Two swivel casters sit under each end of a tool cart, below a tray floor of only 1 mm steel that can't carry them alone. We need a part between floor and casters that takes their load out to the tray's walls. Quantity: 40,000 a year.

Datum: the midpoint between the two swivel axes, on the floor's underside.
- Swivel axes: 200 mm either way across the cart.
- Caster plates: 92 mm along the cart by 60 mm across, with M6 holes at 73 x 45 mm. The bolts pass through floor, your part and plate.
- Flat floor: to 231 mm either way across the cart, and to 76 mm towards the cart's end. Inward it is free.
- At one end of the cart, brake pedals sweep a 100 mm radius round each swivel, their tops 15 mm below the floor.

Each caster carries 485 N, with the wheel 30 mm off its swivel axis in any direction. Damp garage.

One strip spans both casters, so their moments meet in it and not in the thin floor. It is 2 mm S355, pierced and blanked, folded once and powder coated. The higher yield, 355 MPa, gives room where the wheels trail inward; I estimate 125 MPa with the floor and walls helping, still to be tested.

The strip is 462 mm long, so it ends just where the bends of the side walls begin. It reaches 74 mm towards the cart's end, close to the end wall.

Along the inner edge a rib is folded down. It is 11 mm deep overall, which keeps it 4 mm above the sweeping pedals. Its outer face stands 6.5 mm beyond the plates' edge, so the plates lie flat, clear of the 3 mm inside bend. The rib is 446 mm long and so reaches the outermost bolts. Eight 7 mm holes match the two plates.

The part in FreeCAD (millimetres):

```python
"""Caster bearer. Lies between the bottom tray and two caster plates, and takes their load out to the walls"""

import math

import FreeCAD as App
import Part
from FreeCAD import Vector

BEARER_T = 2
CORNER_R = 1  # least radius on a blank's outline
BOLT_HOLE = 7
CASTER_Y = 200
PLATE_L = 92
PLATE_PITCH = (73, 45)
BEARER_L, BEARER_W, BEARER_R, RIB_L, RIB_H, RIB_OUT = 462, 120, 3, 446, 11, 6.5  # the rib reaches the outer bolts
SIDES = (-1, 1)
CORNERS = [(sx, sy) for sy in SIDES for sx in SIDES]
BEARER_HOLES = [(sx * PLATE_PITCH[0] / 2, s * CASTER_Y + sy * PLATE_PITCH[1] / 2) for s in SIDES for sx, sy in CORNERS]


def angle_section(width, height, t, r):
    """Section of an angle with its outside corner at the origin and its legs along +x and -z."""
    c = r + t
    outer = c - c * math.sqrt(0.5)
    inner = c - r * math.sqrt(0.5)
    p1 = Vector(width, 0, 0)
    p2 = Vector(c, 0, 0)
    p3 = Vector(0, 0, -c)
    p4 = Vector(0, 0, -height)
    p5 = Vector(t, 0, -height)
    p6 = Vector(t, 0, -c)
    p7 = Vector(c, 0, -t)
    p8 = Vector(width, 0, -t)
    outline = [
        Part.LineSegment(p1, p2),
        Part.Arc(p2, Vector(outer, 0, -outer), p3),
        Part.LineSegment(p3, p4),
        Part.LineSegment(p4, p5),
        Part.LineSegment(p5, p6),
        Part.Arc(p6, Vector(inner, 0, -inner), p7),
        Part.LineSegment(p7, p8),
        Part.LineSegment(p8, p1),
    ]
    return Part.Face(Part.Wire([curve.toShape() for curve in outline]))


def blank_corners(piece, t):
    """The corners of a sheet piece's outline: the straight edges that cross its thickness."""
    return [edge for edge in piece.Edges if isinstance(edge.Curve, Part.Line) and abs(edge.Length - t) < 1e-4]


plate = Part.makeBox(BEARER_W, BEARER_L, BEARER_T, Vector(-PLATE_L / 2, -BEARER_L / 2, -BEARER_T))
rib = (
    angle_section(RIB_OUT, RIB_H, BEARER_T, BEARER_R)
    .translated(Vector(-PLATE_L / 2 - RIB_OUT, -RIB_L / 2, 0))
    .extrude(Vector(0, RIB_L, 0))
)
bearer = plate.fuse(rib).removeSplitter()
bearer = bearer.makeFillet(CORNER_R, blank_corners(bearer, BEARER_T))
holes = [Part.makeCylinder(BOLT_HOLE / 2, BEARER_T + 2, Vector(x, y, -BEARER_T - 1)) for x, y in BEARER_HOLES]
bearer = bearer.cut(holes)

result = bearer
Part.show(result)
```
